The drive wheels of our robotic mower need tyres that grip wet grass on a 45% slope. Each carries 70 N and pushes with about 43 N, or 120 N when the gearmotor gives its peak.

The wheel is glass-filled polypropylene. Its rim is 44 mm wide and 227.4 mm in diameter at the middle, falling to 226.4 mm at both edges. The rim's side faces reach in to a diameter of 220.4 mm. The tyre must roll on a diameter of 250 mm, for which the speed and the cutting height are set. The body round the wheel leaves a radius of 128 mm free.

The tyre meets mud, sun, stones and paving, at 0 to 40 °C. It must never creep round the rim or peel at its edges. Yearly need: 40,000.

A separate rubber tyre would have to be stretched on and could creep. I mould a thermoplastic elastomer straight over the rim, where it bonds. The peak push of 120 N spreads over some 31,000 mm² of rim, only 0.004 MPa. Peeling is the greater danger, so the tyre wraps 3 mm round both side faces of the rim and has no edge on the tread side to lift.

Under the lugs it is 5.3 mm thick at the middle. Two rows of 20 lugs stand 6 mm above the tread there. The rows are staggered by half a pitch, so one row bites while the other is between lugs, and the wheel runs more smoothly on paving.

The mould parts between the rows. Each lug gets lower and narrower at its foot toward the outside, so both halves pull off sideways.

The part in CadQuery (millimetres):

```python
"""Tyre."""

import cadquery as cq

SIDES = (1, -1)
WHEEL_R = 125
TREAD_R = 119
RIM_R = 110
TYRE_W = 50
LUGS = 20
LUG_L = 24


def rim_profile(grow=0):
    """The outside of the wheel's rim, crowned for draft, as (r, z)."""
    return [
        (RIM_R + 3.2 + grow, 3),
        (RIM_R + 3.7 + grow, TYRE_W / 2),
        (RIM_R + 3.2 + grow, TYRE_W - 3),
    ]


def make_tyre():
    middle = TYRE_W / 2
    tyre = (
        cq.Workplane("XZ")
        .polyline(
            [
                (RIM_R + 0.2, 3),
                (RIM_R + 0.6, 0),
                (TREAD_R - 1.2, 0),
                (TREAD_R - 0.4, 1),
                (TREAD_R, middle),
                (TREAD_R - 0.4, TYRE_W - 1),
                (TREAD_R - 1.2, TYRE_W),
                (RIM_R + 0.6, TYRE_W),
                (RIM_R + 0.2, TYRE_W - 3),
                *rim_profile()[::-1],
            ]
        )
        .close()
        .revolve(360, (0, 0, 0), (0, 1, 0))
    )

    def section(z, top, foot, crest):
        return cq.Wire.makePolygon(
            [
                cq.Vector(TREAD_R - 2, -foot, z),
                cq.Vector(top, -crest, z),
                cq.Vector(top, crest, z),
                cq.Vector(TREAD_R - 2, foot, z),
            ],
            close=True,
        )

    # Two staggered rows of lugs
    for side in SIDES:
        lug = cq.Solid.makeLoft(
            [
                section(middle, WHEEL_R, 5, 2.4),
                section(middle + side * (LUG_L - 2), WHEEL_R - 0.3, 4.6, 2.1),
                section(middle + side * (LUG_L + 0.6), WHEEL_R - 3.5, 3.9, 2.4),
            ],
            True,
        )
        lugs = (
            cq.Workplane("XY")
            .polarArray(0, 90 / LUGS * (1 - side), 360, LUGS)
            .eachpoint(lambda loc: lug.moved(loc))
        )
        tyre = tyre.union(lugs)
    return tyre


result = make_tyre()
```
